A drone's boom is a 45 mm aluminium tube that hangs under the wing at two places. Design the block that sits on the tube at each place; 160 are needed a year.

Take the tube's axis as datum. The wing reaches down with two parallel plates, 4 mm thick and 60 mm apart inside, centred over the tube. Each has an 8.5 mm hole 30 mm above the axis for an M8 × 20 screw from outside. The boom is raised from below, so the block has to find its own way between the plates. A fairing leaves 41 mm of height above the axis and 50 mm below.

The worst load is 1.9 kN up or down, shared by both plates. The block must also fix the tube's angle about its axis, by a 4 × 16 mm spring pin from one side.

Two plates and a tube ask for a ring with flat cheeks. It is milled from 6061 plate, 16 mm thick, in one profile, then drilled and tapped from the sides.

The cheeks are 59.7 mm apart, so the block enters the 60 mm fork with 0.3 mm of play and the screws don't bend the plates much. The top is bevelled, 1.5 mm in over 3 mm of height, to lead the boom in as it is raised.

An M8 hole, 20 mm deep, is tapped in each cheek 30 mm above the axis. That leaves about 5 mm of metal between hole and tube bore. Each screw carries about 0.95 kN. The 45.2 mm bore leaves room for glue, and its mouths are chamfered so that the block starts easily on the tube. The cross-drilled pin hole sets the angle before the glue cures.

The model, in build123d:

```python
"""Boom hanger. Pinned and bonded on the tube; its bevelled top enters between the wing's two boom ribs, which are bolted to its cheeks.

Here z runs along the tube's axis and y points up, so HANGER_BOLT_Z is measured along y.
"""

from build123d import *

BOND = 0.2  # play of a glued seat
LEAD_IN = 0.5
HANGER_BOLT_Z = 30
TUBE_D = 45
FORK = 60
HANGER_WIDTH, HANGER_THICK, HANGER_TOP, HANGER_TAP, HANGER_LEAD = FORK - 0.3, 16, 38, 20, (1.5, 3)
KEY_PIN = (4, 16)
DOWN = (Align.CENTER, Align.CENTER, Align.MAX)
CUT = Mode.SUBTRACT


def holes(places, diameter):
    """Round holes in the open sketch."""
    with Locations(*places):
        Circle(diameter / 2, mode=CUT)


def bores(plane, places, diameter, depth):
    """Flat-bottomed holes in the open part, from the plane against its normal."""
    with Locations(*[plane.location * Pos(*p) for p in places]):
        Cylinder(diameter / 2, depth, align=DOWN, mode=CUT)


def lead_in_bore(part):
    """Chamfers both mouths of the open part's bore for the tube."""
    chamfer(part.edges().filter_by(GeomType.CIRCLE).filter_by(lambda e: abs(e.radius - TUBE_D / 2) < BOND), LEAD_IN)


def hanger_blank():
    half, (across, down) = HANGER_WIDTH / 2, HANGER_LEAD
    with BuildPart() as blank:
        with BuildSketch():
            Circle(half)
            Polygon((-half, 0), (half, 0), (half, HANGER_TOP - down), (half - across, HANGER_TOP), (across - half, HANGER_TOP), (-half, HANGER_TOP - down), align=None)
            holes([(0, 0)], TUBE_D + BOND)
        extrude(amount=HANGER_THICK / 2, both=True)
    return blank.part


half = HANGER_WIDTH / 2
with BuildPart() as hanger:
    add(hanger_blank())
    lead_in_bore(hanger)
    bores(Plane.YZ.offset(half), [(HANGER_BOLT_Z, 0)], 8, HANGER_TAP)
    bores(Plane.ZY.offset(half), [(0, HANGER_BOLT_Z)], 8, HANGER_TAP)
    bores(Plane.YZ.offset(half), [(0, 0)], *KEY_PIN)

result = hanger.part
```
